This is the 160 mm round body of a robot's three-jaw air gripper, 400 a year; it must be light, hold 8 bar and stand dust. From its underside and axis, a 15 mm high piston rises 14.3 mm in a 100 mm cylinder, and its 51.7 mm stem passes a sealed wall to a guided head (lands 51.9 mm, three 20 mm arms to radius 39.5) that travels between heights 35.3 and 62.2. Jaws at 0, 120 and 240 degrees (feet 32 by 16.4, necks 17.9) slide on a floor at height 40, each tipped by up to 121 Nm, over M8 switches at radius 75; an 81.8 mm cover sits at height 62.5, G1/8 fittings enter at 45 and 75 degrees, M10 cap screws pass at radius 72 (60, 180, 300 degrees), and a plate with a 101 mm spigot and six M5 screws at radius 60 closes the bottom. Three M5 screws at radius 32 (60, 180, 300 degrees) hold the cover; two 6 mm dowels at radius 70 (128 and 352 degrees) place the plate, whose own air ports lie at radius 61, at the same angles as the G1/8 fittings; and a bracket on two M4 screws, 18 mm apart at height 29.8, clamps each switch.

The tipped jaws set the material: 7075-T6, strong enough for the slot lips and about a third of steel's weight. At 400 a year it is turned from a slug, milled, drilled and hard anodised, and the cylinder is honed.

The body is 66 mm high, which leaves lips 9.5 mm thick over the jaws' feet. Their roots have a 1.3 mm radius. From radius 74 outward the lips are relieved by 0.2 mm and the floor by 0.3, so that a tipped jaw bears further in, where there is more metal. The slots are 18 mm wide at the neck and 32.4 at the foot, so only the neck guides sideways.

One 52 mm bore holds the stem's seal and guides the head, in line with the cylinder. The cylinder's mouth opens to 101.2 mm, so that the piston's seal passes the lower air drilling untouched.

Eight pockets, 35 mm deep, take out about 0.33 kg and leave 6.4 mm of wall at the mouth, at 6.3 MPa under 8 bar.

The part in FreeCAD (millimetres):

```python
"""Housing."""

import FreeCAD as App
import Part
from FreeCAD import Vector
from math import cos, radians, sin, sqrt, tan

BODY_D = 160
JAW_ANGLES = (0, 120, 240)
FLANK_ANGLES = (60, 180, 300)
JAW_STROKE = 10
WEDGE_ANGLE = 35  # from the axis
RATIO = tan(radians(WEDGE_ANGLE))
PISTON_STROKE = round(JAW_STROKE / RATIO, 1)
LEAD = 0.5  # lead-in chamfers
EDGE = 0.4  # broken edges
SMALL_LEAD, THREAD_LEAD = 0.3, 0.2
REAM_STOCK, REAM_ROOM = 0.2, 0.6  # the drill is so much thinner and deeper
PITCH = {3: 0.5, 4: 0.7, 5: 0.8, 8: 1.25}
CORE = {3: 2.5, 4: 3.3, 5: 4.2, 8: 6.8}
CLEAR = {4: 4.5, 5: 5.5, 10: 11}
DRILL_POINT = 140
QUAD_DEPTH = 2.25
QUAD_WIDTH = 3.2
RING_CORD = 1.5
RING_DEPTH = 1.15
PORT_RING_D = 6
SEAL_LEAD, SEAL_LEAD_L = 0.6, 1.2  # cones that a seal slides over
HOUSING_H = 66
RIM_CHAMFER = 0.7
BEVEL_R, BEVEL_DROP = 58, 30
CYLINDER_D = 100
MOUTH_D, MOUTH_L = CYLINDER_D + 2 * SEAL_LEAD, 4.2  # the piston's seal passes feed A untouched as it is fitted
GUIDE_D = 52  # one bore, in line with the cylinder, holds the stem's seal and guides the wedge's head
WALL_TOP = 35  # top of the dividing wall
STEM_SEAL_Z = 32.1
LOBE_W, LOBE_R, LOBE_CORNER = 26, 40, 5  # room for the hooks
SLOT_Z, NECK_W, FOOT_W, FOOT_H = 40, 18, 32, 16.5
FOOT_ROOM = 0.2  # beside the foot: only the neck guides sideways
LIP_ROOT = 1.3  # radius under the T-slot's lips, which carry the fingers' moment; the jaw's chamfer clears it
LIP_RELIEF, LIP_RELIEF_R = 0.2, 74  # from here outward the lips stand clear, so that a tilted jaw doesn't bear on their free ends
FLOOR_RELIEF = 0.3  # the floor stands clear there too, where it is only a thin shelf over the bracket's seat
MOUNT_R, NOTCH_W, NOTCH_Z = 72, 19, 32.5  # for ISO 4762 M10 cap screws
HOLLOW_R, HOLLOW_W, HOLLOW_DEPTH = 66.5, 19, 35  # pockets that save weight
HOLLOW_LONG, HOLLOW_SHORT = (22, 42), (22, 30)  # degrees from a jaw to their end centres
LONG_HOLLOWS = ((240, -1), (240, 1))  # jaw and side
SHORT_HOLLOWS = ((0, 1), (120, -1))
ROUND_HOLLOW_D, ROUND_HOLLOW_OFF = 18, 10  # degrees to each side of a pin hole; the rib between is the hole's floor
PORT_THREAD = 9.728
PORT_CORE = 8.8
PORT_FACE_R, PORT_FACE_D = 79, 16
PORT_TAP, PORT_DRILL = 11, 12.5  # the tap's lead leaves the 8.5 of full thread of ISO 1179-1
PORTS = {"A": (45, 11), "B": (75, 23)}  # angle and height; A opens, B closes
FEED_D, FEED_START_R, BRANCH_D, BRANCH_R = 3, 74, 4, 61
FEED_ENDS = {"A": (CYLINDER_D / 2, 2.3), "B": (44, 34.4)}  # radius and height; B comes down through the dividing wall
PORT_RING_SEAT_D = PORT_RING_D + 2 * RING_CORD
BASE_T = 8
BASE_SCREW_R, BASE_SCREW_L, BASE_SCREWS = 60, 14, 6
BASE_SINK = 5.3
DOWEL_D, DOWEL_L, DOWEL_R, DOWEL_ANGLES = 6, 12, 70, (128, 352)
DOWEL_IN_BASE = 4.5
DOWEL_PRESS = 0.02
PIN_HOLE_ANGLES = (150, 330)  # of two 6 H7 holes in the bottom plate, at radius 72; the pins through them stop on this part
ROUND_HOLLOW_ANGLES = [angle + side * ROUND_HOLLOW_OFF for angle in PIN_HOLE_ANGLES for side in (-1, 1)]
COVER_D = 82
COVER_T = 5
COVER_PROUD = 1.5
COVER_SCREW_R = 32
COVER_SCREW_L = 14
RECESS_Z = HOUSING_H + COVER_PROUD - COVER_T
PISTON_H = 15
CYLINDER_DEPTH = PISTON_H + PISTON_STROKE
STEM_D = 51.7  # the stem touches only its seal
SWITCH_R, SWITCH_SLOT_W = 75, 8.2
LEDGE_T, WINDOW_D = 0.7, 6.5  # the switch's rim stops on a ledge, about 1 under the steel target that the jaw carries
BRACKET_T = 10.5
BRACKET_Z = 29.8
SEAT_W, SEAT_H, SEAT_CORNER = 29.5, 15.5, 3.3
BRACKET_PITCH = 18
BRACKET_SCREW_L = 14
BRACKET_SINK = 4.4
UP = Vector(0, 0, 1)


def polar(r, angle, z=0):
    return Vector(r * cos(radians(angle)), r * sin(radians(angle)), z)


def radial(angle, r, z):
    """A placement that looks outward at this angle, with its y upward."""
    return App.Placement(polar(r, angle, z), App.Rotation(polar(1, angle + 90), UP, polar(1, angle), "ZXY"))


def under(r, angle, z=0):
    """A placement that looks downward."""
    return App.Placement(polar(r, angle, z), App.Rotation(UP, angle) * App.Rotation(Vector(1, 0, 0), 180))


def placed(shape, placement):
    return shape.transformed(placement.toMatrix())


def around(shape, angles):
    """Copies of a shape, turned about the main axis."""
    return [shape.rotated(Vector(0, 0, 0), UP, angle) for angle in angles]


def groove(r, depth, z, width):
    """Four corners of a seal groove in a profile; a negative width runs downward."""
    return [(r, z - width / 2), (r + depth, z - width / 2), (r + depth, z + width / 2), (r, z + width / 2)]


def polygon(points):
    """The flat face between these corners."""
    corners = [Vector(*point) for point in points]
    return Part.Face(Part.makePolygon(corners + corners[:1]))


def turned(profile):
    """The body of revolution of a list of (radius, height)."""
    return polygon([(r, 0, z) for r, z in profile]).revolve(Vector(0, 0, 0), UP, 360)


def rounded_box(length, width, height, radius, corner):
    """A box with rounded upright edges."""
    box = Part.makeBox(length, width, height, corner)
    return box.makeFillet(radius, [e for e in box.Edges if e.BoundBox.ZLength > height / 2])


def open_slot(r, width, height, z=0):
    """An upright slot, open to the rim, with the centre of its round end at this radius."""
    half, end = width / 2, r + width
    arc = Part.Arc(Vector(r, half, z), Vector(r - half, 0, z), Vector(r, -half, z)).toShape()
    sides = Part.makePolygon([Vector(r, -half, z), Vector(end, -half, z), Vector(end, half, z), Vector(r, half, z)])
    return Part.Face(Part.Wire([arc] + sides.Edges)).extrude(Vector(0, 0, height))


def arc_slot(r, width, start, end, height):
    """A slot along an arc about the main axis, with round ends."""
    half, middle = width / 2, (start + end) / 2
    inner, outer = r - half, r + half
    arcs = [
        Part.Arc(polar(outer, start), polar(outer, middle), polar(outer, end)),
        Part.Arc(polar(outer, end), polar(r, end) + polar(half, end + 90), polar(inner, end)),
        Part.Arc(polar(inner, end), polar(inner, middle), polar(inner, start)),
        Part.Arc(polar(inner, start), polar(r, start) + polar(half, start - 90), polar(outer, start)),
    ]
    return Part.Face(Part.Wire([arc.toShape() for arc in arcs])).extrude(Vector(0, 0, height))


def point_length(d, point=DRILL_POINT):
    return d / 2 / tan(radians(point / 2))


def drill_depth(size, thread):
    return thread + 2.5 * PITCH[size]


def hole(d, depth, lead=0, core=None, core_depth=None, point=DRILL_POINT):
    """What a drill, and a tap or reamer after it, takes away below z = 0."""
    core, core_depth = core or d, core_depth or depth
    profile = [(0, 0), (d / 2 + lead, 0), (d / 2, -lead), (d / 2, -depth), (core / 2, -depth), (core / 2, -core_depth),
               (0, -core_depth - point_length(core, point))]
    return turned(list(dict.fromkeys(profile)))


def tapped(size, thread):
    return hole(size, thread, THREAD_LEAD, CORE[size], drill_depth(size, thread))


def reamed(d, depth, play=0):
    return hole(d + play, depth, SMALL_LEAD, d - REAM_STOCK, depth + REAM_ROOM)


def feed(port):
    """Start, direction and length of the slanted drilling from a side port toward the cylinder."""
    (angle, z), (end_r, end_z) = PORTS[port], FEED_ENDS[port]
    start = polar(FEED_START_R, angle, z)
    run = polar(end_r, angle, end_z) - start
    return start, run, run.Length + FEED_D / 3


def branch_depth(port):
    """How far the drilling from the base goes up to meet the feed."""
    (_, z), (end_r, end_z) = PORTS[port], FEED_ENDS[port]
    return round(z + (end_z - z) * (FEED_START_R - BRANCH_R) / (FEED_START_R - end_r), 1)


RISER_R, RISER_DEPTH = FEED_ENDS["B"][0], FEED_ENDS["B"][1] - CYLINDER_DEPTH + BRANCH_D / 2
BASE_THREAD = BASE_SCREW_L - (BASE_T - BASE_SINK) + 1.7
COVER_THREAD = COVER_SCREW_L - COVER_T + 2
BRACKET_THREAD = BRACKET_SCREW_L - (BRACKET_T - BRACKET_SINK) + 1.6
DOWEL_DEPTH = DOWEL_L - DOWEL_IN_BASE


def rim_x(y):
    """How far out the round wall lies, that far beside a jaw's axis."""
    return sqrt((BODY_D / 2) ** 2 - y**2)


def slot_mouth():
    """The lead-in round the mouth of a T-slot."""
    rim, neck, foot, roof = BODY_D / 2, NECK_W / 2, FOOT_W / 2 + FOOT_ROOM, SLOT_Z + FOOT_H
    ring = turned([(rim - LEAD, SLOT_Z), (rim + LEAD, SLOT_Z - 2 * LEAD), (rim + LEAD, roof + 2 * LEAD), (rim - LEAD, roof)])
    mouth = ring.common(Part.makeBox(BODY_D, 2 * foot, HOUSING_H, Vector(0, -foot, 0)))
    for half, low, high in ((foot, SLOT_Z, roof), (neck, roof, HOUSING_H)):
        x = rim_x(half)
        flare = polygon([(x - LEAD, -half, low), (x + LEAD, -half - 2 * LEAD, low),
                         (x + LEAD, half + 2 * LEAD, low), (x - LEAD, half, low)])
        mouth = mouth.fuse(flare.extrude(Vector(0, 0, high - low)))
    return mouth.removeSplitter()


def on_notch(point):
    """Whether a point lies on a straight side of a mounting notch."""
    return any(point.dot(polar(1, angle)) > MOUNT_R - 0.01
               and abs(abs(point.dot(polar(1, angle + 90))) - NOTCH_W / 2) < 0.01 for angle in FLANK_ANGLES)


rim, mouth, cylinder, guide = BODY_D / 2, MOUTH_D / 2, CYLINDER_D / 2, GUIDE_D / 2

# Turned body: cylinder, dividing wall with the stem's seal, the wedge's guide, cover recess
housing = turned([
    (mouth + SMALL_LEAD, 0), (rim - EDGE, 0), (rim, EDGE),
    (rim, HOUSING_H - RIM_CHAMFER), (rim - RIM_CHAMFER, HOUSING_H),
    (COVER_D / 2 + SMALL_LEAD, HOUSING_H), (COVER_D / 2, HOUSING_H - SMALL_LEAD), (COVER_D / 2, RECESS_Z),
    (guide + LEAD, RECESS_Z), (guide, RECESS_Z - LEAD),
    *groove(guide, QUAD_DEPTH - (GUIDE_D - STEM_D) / 2, STEM_SEAL_Z, -QUAD_WIDTH), (guide, CYLINDER_DEPTH),
    (cylinder, CYLINDER_DEPTH), (cylinder, MOUTH_L + SEAL_LEAD_L), (mouth, MOUTH_L), (mouth, SMALL_LEAD)])

# bevels
bevel = polygon([(BEVEL_R, -rim, HOUSING_H), (2 * rim - BEVEL_R, -rim, HOUSING_H - 2 * BEVEL_DROP),
                 (2 * rim - BEVEL_R, -rim, HOUSING_H)]).extrude(Vector(0, 2 * rim, 0))
for tool in around(bevel, FLANK_ANGLES):
    housing = housing.cut(tool)

# T-slots
top, neck, foot = HOUSING_H - SLOT_Z, NECK_W / 2, FOOT_W / 2 + FOOT_ROOM
half_slot = [(foot, 0), (foot, FOOT_H), (neck, FOOT_H), (neck, top - LEAD), (neck + LEAD, top)]
slot = polygon(half_slot + [(-x, y) for x, y in reversed(half_slot)]).extrude(Vector(0, 0, BODY_D))
slot = slot.makeFillet(LIP_ROOT, [e for e in slot.Edges if abs(abs(e.CenterOfMass.x) - foot) < 0.01
                                  and abs(e.CenterOfMass.y - FOOT_H) < 0.01])
# relief at the ends of lips and floor
relief = rounded_box(2 * foot, FLOOR_RELIEF + FOOT_H + LIP_RELIEF, rim, LIP_ROOT, Vector(-foot, 0, 0))
for angle in JAW_ANGLES:
    housing = housing.cut(placed(slot, radial(angle, 0, SLOT_Z)))
    housing = housing.cut(placed(relief, radial(angle, LIP_RELIEF_R, SLOT_Z - FLOOR_RELIEF)))
for tool in around(slot_mouth(), JAW_ANGLES):
    housing = housing.cut(tool)

# room for the hooks
lobe = rounded_box(LOBE_R, LOBE_W, HOUSING_H - WALL_TOP, LOBE_CORNER, Vector(0, -LOBE_W / 2, WALL_TOP))
for tool in around(lobe, JAW_ANGLES):
    housing = housing.cut(tool)

# notches for the heads of the mounting screws
for tool in around(open_slot(MOUNT_R, NOTCH_W, HOUSING_H, NOTCH_Z), FLANK_ANGLES):
    housing = housing.cut(tool)
housing = housing.makeChamfer(EDGE, [e for e in housing.Edges if e.BoundBox.ZMin > NOTCH_Z + 1
                                     and all(on_notch(v.Point) for v in e.Vertexes)])
for angle in FLANK_ANGLES:
    housing = housing.cut(hole(CLEAR[10], NOTCH_Z + 1, SMALL_LEAD).translated(polar(MOUNT_R, angle, NOTCH_Z)))
    housing = housing.cut(tapped(5, COVER_THREAD).translated(polar(COVER_SCREW_R, angle, RECESS_Z)))

# pockets round the cylinder
for (near, far), places in ((HOLLOW_LONG, LONG_HOLLOWS), (HOLLOW_SHORT, SHORT_HOLLOWS)):
    for angle, side in places:
        start = angle + min(side * near, side * far)
        housing = housing.cut(arc_slot(HOLLOW_R, HOLLOW_W, start, start + far - near, HOLLOW_DEPTH))
for angle in ROUND_HOLLOW_ANGLES:
    housing = housing.cut(Part.makeCylinder(ROUND_HOLLOW_D / 2, HOLLOW_DEPTH, polar(HOLLOW_R, angle)))
for k in range(BASE_SCREWS):
    housing = housing.cut(placed(tapped(5, BASE_THREAD), under(BASE_SCREW_R, k * 360 / BASE_SCREWS)))
for angle in DOWEL_ANGLES:
    housing = housing.cut(placed(reamed(DOWEL_D, DOWEL_DEPTH, -DOWEL_PRESS), under(DOWEL_R, angle)))

# Upright slots, open to the rim, for M8 proximity switches and their leads
for tool in around(open_slot(SWITCH_R, SWITCH_SLOT_W, SLOT_Z - LEDGE_T), JAW_ANGLES):
    housing = housing.cut(tool)
# windows in the ledges that stop the switches
window = Part.makeCylinder(WINDOW_D / 2, LEDGE_T, Vector(SWITCH_R, 0, SLOT_Z - LEDGE_T)).fuse(
    Part.makeBox(SWITCH_SLOT_W, SWITCH_SLOT_W, LEDGE_T, Vector(SWITCH_R, -SWITCH_SLOT_W / 2, SLOT_Z - LEDGE_T)))
for tool in around(window.removeSplitter(), JAW_ANGLES):
    housing = housing.cut(tool)
# seats of the switch brackets
bracket = rounded_box(SEAT_W, SEAT_H, BRACKET_T, SEAT_CORNER, Vector(-SEAT_W / 2, -SEAT_H / 2, 0))
for angle in JAW_ANGLES:
    seat = radial(angle, SWITCH_R, BRACKET_Z)
    housing = housing.cut(placed(bracket, seat))
    for x in (-BRACKET_PITCH / 2, BRACKET_PITCH / 2):
        housing = housing.cut(placed(tapped(4, BRACKET_THREAD).translated(Vector(x, 0, 0)), seat))

for port, (angle, z) in PORTS.items():  # air ports, feeds and branches
    face = radial(angle, PORT_FACE_R, z)
    housing = housing.cut(placed(Part.makeCylinder(PORT_FACE_D / 2, 2), face))
    housing = housing.cut(placed(hole(PORT_THREAD, PORT_TAP, THREAD_LEAD, PORT_CORE, PORT_DRILL), face))
    start, way, length = feed(port)
    housing = housing.cut(Part.makeCylinder(FEED_D / 2, length, start, way))
    housing = housing.cut(Part.makeCylinder(PORT_RING_SEAT_D / 2, RING_DEPTH, polar(BRANCH_R, angle)))
    housing = housing.cut(placed(hole(BRANCH_D, branch_depth(port)), under(BRANCH_R, angle)))
# from the cylinder's end up to feed B
housing = housing.cut(placed(hole(BRANCH_D, RISER_DEPTH), under(RISER_R, PORTS["B"][0], CYLINDER_DEPTH)))

result = housing.removeSplitter()
Part.show(result)
```
